Two upright 12 mm steel plates on the front of a tracked carrier hold a lifting arm and a link between them, and their inner faces must stay 32 mm apart when an M12 bolt with 45 kN of preload draws them together. Design the piece that keeps this distance at each bolt; the bolt passes through 13.5 mm holes in both plates, and the eye of the moving arm comes within 21 mm of the bolt's axis. It works in mud and rain, and 120 are needed a year.

The piece is a short column under the bolt's preload, so a plain ring turned from S355 bar does the job. Its length is the gap, 32 mm, with both ends faced square so that the plates are not pulled askew.

The bore is 13.5 mm, like the holes in the plates. With an outside diameter of 24 mm the ring has 309 mm² of section, and 45 kN puts 146 MPa on it, well under the steel's 355 MPa. Its radius of 12 mm leaves 9 mm to the arm's eye. It needs no weld, since the bolt holds it.

CAD program (FreeCAD, mm):

```python
"""Tower spacer. A bolt draws two towers against it."""

import FreeCAD as App
import Part
from FreeCAD import Vector

LUG_T = 12
TOWER_Y = 22

half = TOWER_Y - LUG_T / 2
base = Vector(0, 0, -half)
piece = Part.makeCylinder(12, 2 * half, base).cut(Part.makeCylinder(6.75, 2 * half, base))

result = piece
Part.show(result)
```
